- Keeps light from an infrared lamp from leaking straight into the sensor beside it, in a robot vacuum's obstacle detector.
- Datum: the centre of the board's screw hole, on the board's upper face; x points outward.
- Board: 1.6 mm thick, 24 mm wide, front edge at x = 10. Lamp and sensor sit near that edge, 4 mm to either side of the middle, and look outward.
- Ahead: a dark window with its inner face at x = 28.5, which moves up to 3 mm nearer when the robot bumps something. It reflects part of the beam.
- Below the window, a moving lip passes 0.3 mm under the board's underside.
- One 2.6 mm tapping screw, 14 mm long, holds board and hood to a post. A 1.1 mm peg through the board at x = 0, y = 6 keeps the board from turning, and stands 0.4 mm above its upper face.
- Needed: 300,000 a year.

The lamp's light can reach the sensor directly or as an echo from the window. Two separate tunnels stop both, if they run close to the window. They end at x = 24.5, which leaves about 1 mm when the window is pushed in.

Each tunnel is 4.4 mm wide, with 3.6 mm of wall between the two. The material is black ABS, moulded. The tunnels are open below and in front, so the mould needs no slide, which counts at 300,000 a year.

Beyond the board the hood reaches down to the level of the board's underside and no further, so the lip passes beneath. The step this makes lies 0.15 mm from the board's front edge and keeps the hood from turning on its single screw. The screw runs through a 5.6 mm post joined to the tunnels by a short bridge.

CAD program (CadQuery, mm):

```python
"""Obstacle hood. A black tunnel each for lamp and sensor. It stands on the board, and its step lies against the board's edge."""

import math
import cadquery as cq

DRAFT = 0.7
BOSS = 5.6
CLEAR = 2.9
PCB = 1.6
EYE_BOARD = (-8, 10, 12)
EYE_HOOD, EYE_TUNNEL, EYE_HOOD_H = (3.6, 24.5), (1.8, 6.2), 5.6  # x from and to, y from and to of each tunnel; the wall between them hides the window's echo
SIDES = (1, -1)  # left and right


def lean(height, draft=DRAFT):
    return abs(height) * math.tan(math.radians(draft))


def post(at, d, root, tip):
    """A drafted round boss or core, d across at its tip."""
    cone = cq.Solid.makeCone(d / 2 + lean(tip - root), d / 2, abs(tip - root), cq.Vector(*at, root), cq.Vector(0, 0, tip - root))
    return cq.Workplane(obj=cone)


def block(x0, x1, y0, y1, root, tip):
    """A drafted rib, pad or core, of these sizes at its tip."""
    w, h, grow = abs(x1 - x0), abs(y1 - y0), lean(tip - root)
    return (
        cq.Workplane("XY", origin=((x0 + x1) / 2, (y0 + y1) / 2, root))
        .rect(w + 2 * grow, h + 2 * grow)
        .workplane(offset=tip - root)
        .rect(w, h)
        .loft(ruled=True)
    )


(start, end), (inner, outer), wall = EYE_HOOD, EYE_TUNNEL, 1.2
hood = (
    block(start, end, -outer - wall, outer + wall, EYE_HOOD_H, -PCB)
    .union(post((0, 0), BOSS, EYE_HOOD_H, 0))
    .union(block(0, start + 1, -wall, wall, EYE_HOOD_H, 0))
)
for s in SIDES:
    hood = hood.cut(block(start + wall, end + 1, s * inner, s * outer, -PCB, EYE_HOOD_H - wall))

board = cq.Workplane("XY", origin=(0, -10, -PCB)).box(EYE_BOARD[1] + 0.15, 20, PCB, centered=False)
hood = hood.cut(board).cut(post((0, 0), CLEAR, 0, EYE_HOOD_H))

result = hood
```
